An earthing switch has three blades, one per phase. Each has only two 70 mm² leads to earth, so neighbouring blades must be joined to let all six leads share a fault. Distances count outward from the switch shaft's axis.
- Facing surfaces of neighbouring blades are 190 mm apart.
- Each blade offers a hole for an M12 bolt at 75 mm. Bolts and nuts have 24 mm washers.
- On the same surfaces, washers of the earth leads reach out to 53 mm, and disc springs begin at 130 mm.
- The joint swings through 90° with the blades.
- Fault current 25 kA for 4 s.
- Two gaps to bridge in a panel, 3,000 a year.
- Indoors, with condensation at night.

Two leads make 140 mm², while 25 kA for 4 s needs 25,000 × √4 / 143 = 350. Six make 420, provided the links between the blades can carry the current too. Flat copper bar of 40 × 10 mm has 400 mm². At the 13.5 mm bolt holes only 265 remain over a short length, which has to be tested.

The link is a U. Its legs stand 190 mm apart over their outer faces and lie flat on the blades. Each leg starts at 60 mm, 7 mm clear of the lead washers.

The cross run has its centre line at 108 mm. From the hole that is 33 mm: 12 for the washer's radius, 15 for the inside bend, 5 for half the thickness, and 1 to spare. Any closer and the washer would ride up on the bend. The run's outer face, at 113 mm, stays 17 mm from the disc springs.

Bar is bent and drilled without special tools, and copper stands condensation without a coating.

CAD program (CadQuery, mm):

```python
"""Star link. Two of them short the three blades; the six leads to the earth bar then work in parallel, 420 mm2."""

import cadquery as cq

CLEAR = {3: 3.2, 4: 4.5, 5: 5.5, 6: 6.6, 8: 9, 10: 11, 12: 13.5, 16: 17.5}
PITCH = 210
BAR_T = 10
BAR_BEND = 15
BLADE_T = 6
BLADE_BOLTS = (45, 75)
JAW_T = 8
STAR_W, STAR_HALF, STAR_REACH = 40, (PITCH - JAW_T - BAR_T) / 2 - BLADE_T, (60, 108)  # 40 x 10 from phase to phase: 25 kA for 4 s takes 350 mm2


def arch(width, top, radius):
    """A block across the bar, from the ends of its legs up to top, with rounded upper corners."""
    return (
        cq.Workplane("XY", origin=(0, 0, STAR_REACH[0]))
        .box(STAR_W, width, top - STAR_REACH[0], centered=(True, True, False))
        .edges("|X and >Z")
        .fillet(radius)
    )


outside = arch(2 * STAR_HALF + BAR_T, STAR_REACH[1] + BAR_T / 2, BAR_BEND + BAR_T)
inside = arch(2 * STAR_HALF - BAR_T, STAR_REACH[1] - BAR_T / 2, BAR_BEND)
bolts = (
    cq.Workplane("XZ", origin=(0, 0, BLADE_BOLTS[1]))
    .circle(CLEAR[12] / 2)
    .extrude(PITCH / 2, both=True)
)

link = outside.cut(inside).cut(bolts)

result = link
```
